- Turns with a track's rear wheel on a pool robot and drives half a brush at its inner end.
- Datum: inboard face of the inner bush's flange; x outward, in mm.
- Two plain bushes, bore 10: bodies at x 1.5 to 11.5 and 41 to 51. The outer one's flange ends at 52.5.
- Wheel hub: x 53.3 to 76.5, D-shaped bore for a 9.8 round with its flat 4 from the axis. A cap on its outer face is held by an M4 screw into the axle.
- Brush core: ends at x −2.8; a similar D-shaped bore goes back to −21.
- Track load: up to 110 N at x 59.5. Brush torque: 0.2 N m at 47 rpm.
- Always in chlorinated or salt water, with grit.
- 40,000 a year.

The bushes set the diameter: 9.8 mm leaves 0.2 mm of play for water and grit. Strength is no issue. From the track to the middle of the outer bush is 13.5 mm, so 110 N gives 1.5 N m, or 16 MPa in a 9.8 mm round.

Salt and chlorine call for 316 stainless, passivated. At 40,000 a year I head it from wire, which forms the 13 mm collar without turning the whole bar down. The running faces are then ground.

The collar is 2 mm thick and bears on the inner bush's flange, so the axle can't move outward. A milled flat at each end drives brush and wheel.

The outer flat stops at the wheel's inner face and leaves a step. The axle ends 0.2 mm inside the hub's face, so the cap's screw clamps the wheel against that step.

The model, in CadQuery:

```python
"""Rear axle. z points outward from its inner end, which is at x = -17 in the brief.

TUB_X, REAR_BOSS_X, REAR_WEB_X, STUB_X and AXLE_END are measured from the robot's middle; the brief's datum is at TUB_X.
"""

import math
import cadquery as cq

TUB_X = 105
AXLE_D = 9.8
AXLE_FLAT = 4
AXLE_END = 181.5
COLLAR_D = 13
COLLAR_T = 2
REAR_BOSS_X = 156
STUB_X = 88
BUSH_LIP = 1.5


def tan(degrees):
    return math.tan(math.radians(degrees))


def turned(profile):
    """A solid of revolution about z from (radius, z) corners."""
    return cq.Workplane("XZ").polyline(profile).close().revolve(360, (0, 0), (0, 1))


REAR_WEB_X = REAR_BOSS_X + BUSH_LIP + 0.8
AXLE_TAP = (4, 0.7, 10, 14)  # thread, pitch, its depth, the drill's depth
REAR_AXLE_L = AXLE_END - 0.2 - STUB_X


def tapped_end(z):
    d, pitch, thread, drilled = AXLE_TAP
    core = (d - pitch) / 2
    return turned([(0, z), (d / 2, z), (d / 2, z - thread), (core, z - thread), (core, z - drilled), (0, z - drilled - core / tan(70))])


REAR_COLLAR = TUB_X - STUB_X
REAR_FLATS = [(0, REAR_COLLAR - COLLAR_T - 0.3), (REAR_WEB_X - STUB_X, REAR_AXLE_L)]

r = AXLE_D / 2
axle = turned([
    (0, 0),
    (r - 0.5, 0),
    (r, 0.5),
    (r, REAR_COLLAR - COLLAR_T),
    (COLLAR_D / 2, REAR_COLLAR - COLLAR_T),
    (COLLAR_D / 2, REAR_COLLAR),
    (r, REAR_COLLAR),
    (r, REAR_AXLE_L - 0.5),
    (r - 0.5, REAR_AXLE_L),
    (0, REAR_AXLE_L),
])
for z0, z1 in REAR_FLATS:
    axle = axle.cut(
        cq.Workplane("XY", origin=(AXLE_FLAT, 0, z0))
        .box(AXLE_D - AXLE_FLAT, 2 * AXLE_D, z1 - z0, centered=(False, True, False))
    )
axle = axle.cut(tapped_end(REAR_AXLE_L))

result = axle
```
